On a laser welding gun, filler wire has to run into the beam's focus. This part holds the wire guide out in front of the gun.

Measure forward from the gun's mounting lug, whose face is square to the beam:

- Lug: 6 mm thick and 16 mm wide, with two M3 x 12 screws coming through it, 36 mm from the beam axis and 9 mm apart across it.
- Guide: an M8 stud held between two nuts of 13 mm across flats. Its line meets the beam 155 mm ahead of the lug at 33°, and its clamping point lies 106 mm back along that line.
- The meeting point must shift by ±3 mm along the beam.
- A crocodile clip with jaws 18 mm wide grips the part near the lug. A sensing current runs from lug to clip.
- Wire thrust: 30 N along the guide.
- Keep 15 mm clear of the beam axis for a lock nut.

Yearly need: 200.

The sensing current rules out plastic and paint, so the hanger is bare 6061, milled as one profile from 16 mm stock.

It runs straight forward for about 50 mm, which leaves room for the clip, then bends outward by 57° so that its end stands square to the wire. Both nuts then bear flat.

The eye is a slot, 8.2 mm wide with 4 mm between its centres. Moving the guide 2 mm either way shifts the meeting point by 2 / sin 33° = 3.7 mm. The slot leaves 3.9 mm of metal at its sides and 2.9 mm at its end.

The thrust line passes 54 mm from the root, so 30 N gives 1.6 N m. Both screw holes run lengthwise in the middle of the 16 x 8 mm section, where they cost little: about 169 mm³ is left, and 10 MPa. The 8 mm thickness is there for the M3 threads and for stiffness. A 6 mm radius fills the inner corner of the bend, and a 14 mm one rounds its outside.

The model, in CadQuery:

```python
"""Hanger. The beam runs forward along the z axis; the lug's front face, on which the hanger stands, is at z = 66."""

import math
import cadquery as cq

PITCH = {2: 0.4, 2.5: 0.45, 3: 0.5, 4: 0.7, 5: 0.8, 6: 1, 8: 1.25, 10: 1.5}
GUN_FRONT = 60
FRONT_PLATE = 6
HANGER_DROP, HANGER_KNEE, HANGER_LEG, HANGER_THICK, HANGER_WIDTH, HANGER_SCREWS, WIRE_ANGLE = 36, 118, 26, 8, 16, 9, 33
EYE_D, EYE_SLOT = 8.2, 4  # the wire guide follows the nozzle as the focus is set


def outline(corners, width):
    """A closed outline in XZ, extruded to the width about y = 0. A corner's third number rounds it."""
    body = cq.Workplane("XZ").polyline([c[:2] for c in corners]).close().extrude(width / 2, both=True)
    for x, z, radius in (c for c in corners if len(c) == 3):
        body = body.edges(cq.selectors.NearestToPointSelector((x, 0, z))).fillet(radius)
    return body


def tapped(places, m, depth):
    """Blind threads, with the core holes below them."""
    thread = places.circle(m / 2).extrude(depth, combine=False)
    core = places.circle((m - PITCH[m]) / 2).extrude(depth + 1.6 * PITCH[m], combine=False)
    return thread.union(core)


EYE = cq.Location((-HANGER_DROP, 0, HANGER_KNEE), (0, WIRE_ANGLE, 0)) * cq.Location((-HANGER_LEG, 0, 0))


def hanger_screws(z):
    return cq.Workplane("XY", origin=(-HANGER_DROP, 0, z)).pushPoints([(0, side * HANGER_SCREWS / 2) for side in (-1, 1)])


half, top = HANGER_THICK / 2, GUN_FRONT + FRONT_PLATE
mitre = half * math.tan(math.radians(45 - WIRE_ANGLE / 2))
near, far = [(EYE * cq.Location((-9, 0, z))).toTuple()[0] for z in (-half, half)]

hanger = outline([(-HANGER_DROP - half, top), (-HANGER_DROP + half, top), (-HANGER_DROP + half, HANGER_KNEE + mitre, 14),
                  (far[0], far[2], 2), (near[0], near[2], 2), (-HANGER_DROP - half, HANGER_KNEE - mitre, 6)], HANGER_WIDTH)
eye = cq.Workplane(cq.Plane(EYE)).slot2D(EYE_SLOT + EYE_D, EYE_D).extrude(half + 0.1, both=True)
hanger = hanger.cut(eye).cut(tapped(hanger_screws(top), 3, 7.5))

result = hanger
```
